This is the lower half of an unpowered cooling box for sample vials. It holds the cold parts and keeps room heat out. Heights are from the floor of its cavity.

- A cold core, 105 x 100 x 26 mm, lies on the floor and must fit either way round.
- A block, 119 x 101 mm with R10 corners, stands on it from 26 to 64 mm. Gloved fingers lift it by a groove at 50 to 56 mm, on its long sides.
- The lid is 170 x 152 mm outside with R12 corners. Its lip rests at 63 mm. Its recess is 153 x 135 mm with R15.5 corners, 8 mm deep, and must be held lightly without sealing.
- Core and loaded block weigh 13 N.
- Heat gain under 2.5 W at 20 K.
- Footprint within 190 x 170 mm; at most 35 mm below the cavity floor.
- Wiped with water and 70% ethanol.
- 2,000 a year.

Insulation and wiping both point to closed-cell polyethylene foam. Routing it from a sawn blank needs no mould, and the whole shape is cut from above in one set-up.

The cavity is 122 x 106 mm. That leaves the block 1.5 and 2.5 mm a side, and the core still has 0.5 mm a side when turned. The R11 corners admit a stout cutter for the 69 mm depth. With the outside matched to the lid, the walls are 24 and 23 mm thick. The floor is 18 mm, and the gain through the foam is about 2 W at 20 K, air films left out. The 13 N load presses on the floor with only about 1.4 kPa.

A rim 152 x 134 x 6 mm stands inside the lid's recess with 0.5 mm of air along each side. Its R12 corners are sharper than the recess, so they alone touch, by 0.7 mm.

Two scoops, 9 mm into the long walls, end at 50 mm, level with the foot of the groove. They thin the rim there to 5 mm.

CAD program (build123d, mm):

```python
"""Base. Z = 0 is its underside; the cavity floor, from which the brief takes its heights, is at Z = 18."""

from build123d import *

BOX_L = 170
BOX_W = 152
BOX_R = 12
LEDGE_Z = 81
RIM_L, RIM_W, RIM_H, RIM_R = 152, 134, 6, 12
BASE_H = LEDGE_Z + RIM_H
CAVITY_L, CAVITY_W, CAVITY_R = 122, 106, 11  # takes the core either way round
FLOOR = 18
SCOOP_R, SCOOP_REACH, SCOOP_DEPTH = 13.5, 9, 19
SCOOP_Y = CAVITY_W / 2 + SCOOP_REACH - SCOOP_R
BOX = (BOX_L, BOX_W, BOX_R)
RIM = (RIM_L, RIM_W, RIM_R)
CAVITY = (CAVITY_L, CAVITY_W, CAVITY_R)

with BuildPart() as base:
    with BuildSketch():
        RectangleRounded(*BOX)
    extrude(amount=LEDGE_Z)
    with BuildSketch(Plane.XY.offset(LEDGE_Z)):
        RectangleRounded(*RIM)
    extrude(amount=RIM_H)
    with BuildSketch(Plane.XY.offset(FLOOR)):
        RectangleRounded(*CAVITY)
    extrude(amount=BASE_H - FLOOR, mode=Mode.SUBTRACT)
    # Finger scoops, down to the block's groove
    with Locations((0, SCOOP_Y, BASE_H), (0, -SCOOP_Y, BASE_H)):
        Hole(SCOOP_R, SCOOP_DEPTH)

result = base.part
```
